Each of a racing quadcopter's four motors stands on one of these, and crashes will break them, so it must slide out of the frame without the electronics being removed. Measured inward from the motor's axis, two frame plates clamp it from 66 mm on, an M3 screw passes at 70.6 mm, and an M3 screw that also carries the electronics, and can only be slackened, stands at 83.4 mm. The craft's centre is at 97.6 mm; there a 16 mm battery strap crosses at 45 degrees, to the left on two arms and to the right on the others. The motor is 27.9 mm across, lifts with 15 N, has four M3 threads 3.2 mm deep on a 16 mm circle, at 45 degrees to the arm, and a 5.6 mm screw head in its centre that needs a key from below. 800 a year.

A broken arm should be obvious and quick to swap, so I want a flat part that snaps rather than bends: phenolic laminate, drilled and routed from sheet.

At 9 by 5 mm, thrust gives 15 × 66 / (9 × 5² / 6) = 26 MPa at the plates' edge, and at most about 45 at the first frame screw's hole, against roughly 100. An 8 mm screw through 5 mm enters the motor by 3 mm, within its thread.

The slackened screw rules out a hole at the root, so the root is a fork with a 3.2 mm slot. Its end is cut at 45 degrees, 8.2 mm from the craft's centre, to clear the strap. That makes it handed, but the screw holes' mouths are broken on both faces, so the same arm turned over fits the other side.

The head spreads round the motor's screws, with a 6.5 mm hole for the key to the shaft screw. On one side a prong stands about 4 mm beyond the motor's edge and meets an obstacle before the motor does.

CAD program (CadQuery, mm):

```python
"""Arm. With the stack screw slackened and the outer screw out, a broken arm slides out and the stack stays. Turned over, it serves the other hand."""

import math
import cadquery as cq

M3_CLEAR = 3.2
LEAD_IN = 0.3
MOTOR_XY = 69  # true X, 195 mm diagonal
ARM_REACH = MOTOR_XY * math.sqrt(2)
ARM_W = 9
ARM_T = 5
STRAP_WAY = 16.4
STACK = 20  # standard 20 x 20 stack; its screws are the arms' inner screws too
INNER_SCREW_R, OUTER_SCREW_R = STACK / math.sqrt(2), 27
MOTOR_PCD, SHAFT_RELIEF = 16, 6.5  # standard 2207 base: four M3 on a 16 mm circle
ARM_HEAD = [(-16, -ARM_W / 2, 20), (0.5, -12.3, 9), (12.3, -12.3, 8), (12.3, -2.8, 2), (11, 0, 3), (13, 3, 2), (14.5, 12, 2),
            (4, 12.3, 4), (0.5, 11.2, 3), (-4.5, 13.3, 4), (-12.5, ARM_W / 2, 12)]


def polar(radius, degrees):
    return radius * math.cos(math.radians(degrees)), radius * math.sin(math.radians(degrees))


def rounded(corners):
    """A polygon of (x, y, radius) corners."""
    outline = cq.Sketch().face(cq.Wire.makePolygon([cq.Vector(x, y, 0) for x, y, _ in corners], close=True))
    for x, y, radius in corners:
        outline = outline.reset().vertices(cq.selectors.NearestToPointSelector((x, y, 0))).fillet(radius)
    return outline.reset()


def arm_outline():
    """About the motor's axis. The root points to -X; it is cut off aslant, along the strap's way, and forks round a stack screw."""
    half, slot = ARM_W / 2, M3_CLEAR / 2
    slant = lambda y, radius: (STRAP_WAY / math.sqrt(2) - y - ARM_REACH, y, radius)
    fork = INNER_SCREW_R - ARM_REACH + slot
    root = [slant(half, 1), slant(slot, 1), (fork, slot, 1.5), (fork, -slot, 1.5), slant(-slot, 0.3), slant(-half, 1.5)]
    return rounded([*root, *ARM_HEAD])


def motor_screws():
    return [polar(MOTOR_PCD / 2, 45 + 90 * k) for k in range(4)]


arm = (
    cq.Workplane("XY")
    .placeSketch(arm_outline())
    .extrude(ARM_T)
    .faces(">Z")
    .workplane(origin=(0, 0, 0))
    .pushPoints([*motor_screws(), (OUTER_SCREW_R - ARM_REACH, 0)])
    .hole(M3_CLEAR)
)
arm = (
    arm.edges("%CIRCLE")
    .filter(lambda edge: round(2 * edge.radius(), 2) == M3_CLEAR)
    .chamfer(LEAD_IN)
    .faces(">Z")
    .workplane(origin=(0, 0, 0))
    .hole(SHAFT_RELIEF)
)

result = arm
```
